This gear turns the turret of a painting robot through ±60° at 60°/s, with 340 N m rated and 500 N m at peak, driven by a 22-tooth pinion of module 2 at 132 mm centres. Heights count from the inner ring of the bearing below, 100 mm across its face: the gear is clamped between that ring and a shoulder of the 80 mm turret shaft at 50 mm, turns it by a 14 × 9 × 45 key, and meets pinion teeth that reach from 5 to 27 mm; a fixed column, 190 mm across, ends level with the ring. On the side away from the key, a stop arm lies at 26 mm, held by M8 screws 66 and 98 mm from the axis; 40 gears are needed a year.

Centres of 132 mm with a 22-tooth pinion leave 110 teeth, a ratio of 5:1. At peak torque the teeth carry 500 / 0.110 = 4.5 kN, so I use C45 and harden the teeth that mesh. The turret needs only part of the circle, but a hob cuts the full ring without extra work.

The blank is turned. The toothed rim is 20 mm wide and lies from 6 to 26 mm, inside the pinion's width. Below it a boss of 98 mm stands on the bearing's inner ring and holds the rim 6 mm clear of the fixed column. Above it a 110 mm hub reaches the shaft's shoulder at 50 mm, so the clamping force runs straight through.

The bore is ground to 80.06 mm, to slide over the shaft's bearing seat, and its keyway runs right through. The stop arm lies on the rim's upper face, where two M8 threads go through the full 20 mm.

The part in build123d (millimetres):

```python
"""Turret wheel."""

import math
from build123d import *

def polar(r, angle, about=(0, 0)):
    return about[0] + r * math.cos(math.radians(angle)), about[1] + r * math.sin(math.radians(angle))


KEYS = {5: (5, 3, 2.3), 6: (6, 3.5, 2.8), 8: (7, 4, 3.3), 14: (9, 5.5, 3.8)}  # DIN 6885 width: height, depth in shaft, depth in hub
LEAD = 0.5  # lead-in chamfer
MODULE = 2
WHEEL_TEETH = 110
BACKLASH = 0.1
WHEEL_FACE = 20
MAST_D = 80
BULL_BORE = MAST_D + 0.06
BULL_H = 50
BULL_BOSS = 6
BULL_BOSS_D = 98
BULL_HUB_D = 110
DOG_SCREWS = [(-66, 0), (-98, 0)]
LOW = (Align.CENTER, Align.CENTER, Align.MIN)


def level(z, down=False):
    """The face at height z, looking up, or down with the same x."""
    return Plane((0, 0, z), (1, 0, 0), (0, 0, -1 if down else 1))


def outline(points, plane=Plane.XY):
    """A polygon; a third number rounds that corner."""
    with BuildSketch(plane) as sketch:
        Polygon(*[p[:2] for p in points], align=None)
        for x, y, radius in (p for p in points if len(p) > 2 and p[2]):
            fillet(sketch.vertices().sort_by_distance((x, y, 0))[0], radius)
    return sketch.sketch


def half_section(points):
    """The half section of a round piece as (diameter, z); a third number chamfers that corner."""
    path = [Vector(p[0] / 2, p[1]) for p in points]
    cut = []
    for k, (here, p) in enumerate(zip(path, points)):
        cut += [here + (path[j % len(path)] - here).normalized() * p[2] for j in (k - 1, k + 1)] if len(p) > 2 else [here]
    return outline([(v.X, v.Y) for v in cut], Plane.XZ)


def half_tooth(module, teeth, radius, backlash):
    """Half the angle that a 20 degree involute tooth takes at a radius."""
    base = module * teeth / 2 * math.cos(math.radians(20))
    involute = lambda angle: math.tan(angle) - angle
    return math.degrees((math.pi * module / 2 - backlash) / (module * teeth) + involute(math.radians(20)) - involute(math.acos(min(base / radius, 1))))


def root_fillet(module, teeth, backlash):
    """(radius, angle from the tooth's middle) along the fillet that a hob with a tip radius of a quarter module leaves."""
    pitch, nose, pressure = module * teeth / 2, module / 4, math.radians(20)
    flat = math.pi * module / 4 + backlash / 2 - module * math.tan(pressure) - nose / math.cos(pressure)
    for lean in map(math.radians, (90, 45, 20)):
        x, y = module / math.tan(lean) + nose * math.cos(lean), pitch - module - nose * math.sin(lean)
        yield math.hypot(x, y), 180 / teeth - math.degrees(math.atan2(x, y) - (module / math.tan(lean) - flat) / pitch)


def gear(module, teeth, z=0, backlash=BACKLASH, half=None):
    """A face with involute teeth, the first on +x; half: a sector of that half angle."""
    tip, step, fillet_points = module * (teeth / 2 + 1), 360 / teeth, list(root_fillet(module, teeth, backlash))
    (root, foot), start = fillet_points[0], fillet_points[2][0]
    flank = [fillet_points[2], *[(r, half_tooth(module, teeth, r, backlash)) for r in (0.6 * start + 0.4 * tip, tip)]]
    spot = lambda r, angle: (*polar(r, angle), z)
    arc = lambda r, a, b: Edge.make_three_point_arc(spot(r, a), spot(r, (a + b) / 2), spot(r, b))
    middles = [k * step for k in (range(-int(half / step), int(half / step) + 1) if half else range(teeth))]
    edges = []
    for middle in middles:
        edges += [Edge.make_three_point_arc(*[spot(r, middle + way * angle) for r, angle in curve]) for curve in (fillet_points, flank) for way in (-1, 1)]
        edges += [arc(tip, middle - flank[2][1], middle + flank[2][1]), arc(root, middle + foot, min(middle + step - foot, half or 360))]
    if half:
        edges += [arc(root, -half, middles[0] - foot), *[Edge.make_line(spot(0, 0), spot(root, way * half)) for way in (-1, 1)]]
    face = Face(Wire(edges))
    return face if face.normal_at().Z > 0 else -face


def rod(d, start, end, plane=Plane.XY, points=((0, 0),), mode=Mode.ADD):
    """Round stock between two heights over a plane."""
    with Locations(*[plane.location * Pos(x, y, min(start, end)) for x, y in points]):
        Cylinder(d / 2, abs(end - start), align=LOW, mode=mode)


def slab(x, y, z, mode=Mode.ADD):
    """A block between two values along each axis."""
    with Locations((sum(x) / 2, sum(y) / 2, sum(z) / 2)):
        Box(abs(x[1] - x[0]), abs(y[1] - y[0]), abs(z[1] - z[0]), mode=mode)


def holes(face, points, d, depth, lead=0):
    """Plain holes into a face, with a lead-in if wanted."""
    rod(d, -depth, 0, face, points, Mode.SUBTRACT)
    if lead:
        with Locations(*[face.location * Pos(x, y, -lead) for x, y in points]):
            Cone(d / 2, d / 2 + lead, lead, align=LOW, mode=Mode.SUBTRACT)


def keyway(bore, width, start, end):
    """A keyway on the +x side of a bore."""
    slab((0, bore / 2 + KEYS[width][2]), (-width / 2, width / 2), (start, end), Mode.SUBTRACT)


rim = BULL_BOSS + WHEEL_FACE
with BuildPart() as piece:
    extrude(gear(MODULE, WHEEL_TEETH, BULL_BOSS), amount=WHEEL_FACE)
    revolve(half_section([(0, 0), (BULL_BOSS_D, 0, LEAD), (BULL_BOSS_D, BULL_BOSS), (BULL_HUB_D, BULL_BOSS), (BULL_HUB_D, BULL_H, 1), (0, BULL_H)]), Axis.Z)
    holes(level(BULL_H), [(0, 0)], BULL_BORE, BULL_H, 1)
    keyway(MAST_D, 14, 0, BULL_H)
    holes(level(rim), DOG_SCREWS, 8, WHEEL_FACE)

result = piece.part
```
